Design the floor, front wall and tail of a small rover's hull; two are needed a year. It fits between side panels 596 mm apart. With y to the rear and z above ground, the front wall stands at y = -150, the belly at z = 290 and the tail at y = 600, reaching the deck at z = 627. Rear wheels sweep the space behind y = 520 below z = 490. An equipment tray of about 14 kg is screwed on through the floor at x = ±281, y = -100, 88, 277 and 465; between them, along each edge of the floor, lies a 4 mm thick angle that is screwed to the side panel. Tapped angles take M4 at x = ±281 in the front wall (z = 350, 420) and below the tail (z = 400, 470), and at x = ±80 and ±230 at z = 478 in front and 610 behind. The front angle's top is at z = 491. The front wall passes three 25 mm cable grommets at z = 425, x = 40, 180 and 235. The tail holds three 22.3 mm switches and a 20.2 mm socket at z = 550.

One strip of sheet can make all these walls, so no seam runs across the belly. For two a year I laser-cut it with every hole and bend it on a press brake, with no tooling of its own.

The sheet is 2 mm 5052-H32, which takes an inner bend radius of 3 mm. Four bends give the profile: up at the front, up again at y = 515, back along a shelf at z = 495, and up the tail. That step leaves the rear wheels their space.

The front wall ends at z = 491, level with the top of the angle in front of it, so the hull stays open above for cables. The tray's weight goes straight into the angles at the floor's edges, so the thin floor needn't carry it in bending. All 24 screw holes are plain 4.5 mm clearance holes, because 2 mm of aluminium holds too little thread.

The part in OpenSCAD (millimetres):

```openscad
// Hull pan.

$fn = 96;

CLEARANCE = 4.5;  // M4
HALF_W = 300;
WALL_Y = -150;
TAIL_Y = 600;
DECK_Z = 630;
DECK_T = 3;
CHIN_Z = 455;
BELLY_Z = 290;
SKIN = 2;
BEND_R = 3;
INSIDE_X = HALF_W - SKIN;
CEILING_Z = DECK_Z - DECK_T;
FLOOR_T = 6;
WALL_TOP_Z = 491;
// under the tail the hull steps back from the rear wheels, at any lock and swing
STEP_Y = 515;
STEP_Z = 495;
RAIL_LINE = 17;
RAIL_X = INSIDE_X - RAIL_LINE;
FLOOR_TOP = CHIN_Z + FLOOR_T;
LOW_STATIONS = [-100, 88, 277, 465];
CROSS_STATIONS = [-230, -80, 80, 230];
CLEAT_STATIONS = [-35, 35];
FRONT_CLEAT_Z = 385;
REAR_CLEAT_Z = 435;
ARM_PORTS = [for (x = [40, 180, 235]) [x, 425]];  // x, z in the front wall
GROMMET = 25;  // hole
// rear wall
PANEL_Z = 550;
STOP_X = 0;
RESET_X = 60;
SWITCH_X = -120;
CHARGE_X = 120;

eps = 0.1;

function cleat(z) = [for (x = [-RAIL_X, RAIL_X], step = CLEAT_STATIONS) [x, z + step]];
function cross_row(z) = [for (x = CROSS_STATIONS) [x, z]];

// The hull's outer line as y and z, closed above the deck.
module hull_side() {
    outer = BEND_R + SKIN;
    top = DECK_Z + 2 * outer;
    offset(r = -BEND_R) offset(delta = BEND_R)
        offset(r = outer) offset(delta = -outer)
            polygon([
                [WALL_Y, BELLY_Z], [STEP_Y, BELLY_Z], [STEP_Y, STEP_Z],
                [TAIL_Y, STEP_Z], [TAIL_Y, top], [WALL_Y, top]
            ]);
}

// The bent sheet, open at the top, with the front wall lower than the tail.
module sheet() {
    difference() {
        hull_side();
        offset(delta = -SKIN) hull_side();
        translate([WALL_Y - 1, CEILING_Z])
            square([TAIL_Y - WALL_Y + 2, 50]);
        translate([WALL_Y - 1, WALL_TOP_Z])
            square([SKIN + 2, 200]);
    }
}

// Holes at (x, z) through a wall whose skin starts at y.
module wall_holes(spots, y, d) {
    for (p = spots)
        translate([p[0], y - eps, p[1]])
            rotate([-90, 0, 0])
                cylinder(d = d, h = SKIN + 2 * eps);
}

module wall_screws() {
    wall_holes(cleat(FRONT_CLEAT_Z), WALL_Y, CLEARANCE);
    wall_holes(cross_row(FLOOR_TOP + RAIL_LINE), WALL_Y, CLEARANCE);
    wall_holes(cleat(REAR_CLEAT_Z), STEP_Y - SKIN, CLEARANCE);
    wall_holes(cross_row(CEILING_Z - RAIL_LINE), TAIL_Y - SKIN, CLEARANCE);
}

module tray_screws() {
    for (x = [-RAIL_X, RAIL_X], y = LOW_STATIONS)
        translate([x, y, BELLY_Z - eps])
            cylinder(d = CLEARANCE, h = SKIN + 2 * eps);
}

difference() {
    rotate([90, 0, 90])
        linear_extrude(height = 2 * INSIDE_X, center = true)
            sheet();
    wall_screws();
    tray_screws();
    wall_holes(ARM_PORTS, WALL_Y, GROMMET);
    wall_holes([for (x = [STOP_X, RESET_X, SWITCH_X]) [x, PANEL_Z]], TAIL_Y - SKIN, 22.3);  // IEC 60947-5-1 panel hole
    wall_holes([[CHARGE_X, PANEL_Z]], TAIL_Y - SKIN, 20.2);  // GX20 socket
}
```
